When power fails, a pin springs up beside a robot's motor shaft and must catch this toothed wheel. The wheel turns on a 20 mm hub between two friction washers 29 mm across; the lower one's top face is 3.0 mm above the joint's rear plate. The pin stands 21.5 mm from the axis, and its head is 7 mm across. The head's top lies at 2.5 mm when held down and at 4.5 mm or more when released, 3 ms later. The shaft may be turning at 3,030 rpm, and the pin must be fully up before the next tooth arrives. That blow is put at 0.8 kN; afterwards the washers slip. Two fixed posts come within 20 mm of the axis. Production is 6,000 a year.

A gap has to stay over the pin for longer than 3 ms at 18,180°/s, and the teeth have to survive the blow. Four teeth, 4 mm wide, leave the 7 mm head about 64° of free turn, or 3.5 ms.

The teeth reach a radius of 19.4 mm, which is 0.6 mm clear of the posts and 1.4 mm past the head's inner edge. The wheel is 1.5 mm thick, so it lies between 3.0 and 4.5 mm: clear of the held pin and fully covered by the released one.

Taking the blow near the tip, 2.5 mm beyond the root fillet, the bending stress is 800 × 2.5 / (1.5 × 4² / 6) = 500 MPa. Hard 301 strip yields at about 965 MPa. The 2 mm root fillets keep a sharp corner from starting a crack.

The outline is flat and constant, so it is stamped. A 20.2 mm bore lets it turn freely on the hub.

The part in OpenSCAD (millimetres):

```openscad
// Small brake star.
//
// make_brake_star draws it flat, with its axis on z and its underside at z = 0, which lies 3 mm over the joint's rear plate.
// The result stands where the first wrist joint holds it in the posed arm, with the origin on the floor under the arm's base.

$fn = 96;
eps = 0.01;

SHOULDER_HEIGHT = 122;
UPPER_ARM = 408;
FOREARM = 376;
FOREARM_STEP = 121.5;  // from the upper arm back toward the base axis
POSE = [-37, -24, 112, -87, 68, 90];  // from the upright arm
BRAKE_ANGLE = 25;
STAR_Z = 3;
STAR = 1.5;
STAR_TEETH = 4;
STAR_FILLET = 2;  // at the roots of its teeth, which strike the pin at speed

large_reach = 140.5;  // axis to axis

bearing_bore = 15;
top = 19;
star_r = 19.4;

shaft_r = bearing_bore / 2;
hub_r = shaft_r + 2.5;  // the brake star's seat and the nut's thread
star_bore = 2 * hub_r + 0.2;
root_r = shaft_r + 7.5;

MOUNT = 776;

module rounded_rectangle(width, height, r) {
    offset(r = r)
        square([width - 2 * r, height - 2 * r], center = true);
}

module outline() {
    offset(r = -STAR_FILLET) offset(delta = STAR_FILLET) {
        circle(root_r);
        for (k = [0 : STAR_TEETH - 1])
            rotate(BRAKE_ANGLE + 180 / STAR_TEETH + 360 * k / STAR_TEETH)
                translate([star_r - 4, 0])
                    rounded_rectangle(8, 4, 0.8);
    }
}

// at full speed a gap passes the pin in 3.4 ms or more; the pin is home in 3
module make_brake_star() {
    difference() {
        linear_extrude(STAR) outline();
        translate([0, 0, -eps])
            cylinder(h = STAR + 2 * eps, d = star_bore);
    }
}

// The frame of the flange that couples to a housing's side face.
module side(reach) {
    translate([reach, 0, 0]) rotate([180, -90, 0]) children();
}

// Frames of the housings, in the pose of the arm, from the shoulder to the first wrist joint.
module shoulder_housing() {
    translate([0, 0, MOUNT + SHOULDER_HEIGHT])
        rotate(-90 + POSE[0])
            children();
}

module upper_arm_housing() {
    shoulder_housing()
        side(large_reach)
            rotate(-POSE[1])
                children();
}

module elbow_housing() {
    upper_arm_housing()
        translate([UPPER_ARM, 0, 0])
            rotate(180)
                children();
}

module wrist_housing() {
    elbow_housing()
        rotate(-POSE[2])
            translate([-FOREARM, 0, -FOREARM_STEP])
                rotate([180, 0, 0])
                    children();
}

wrist_housing()
    translate([0, 0, top + STAR_Z])
        make_brake_star();
```
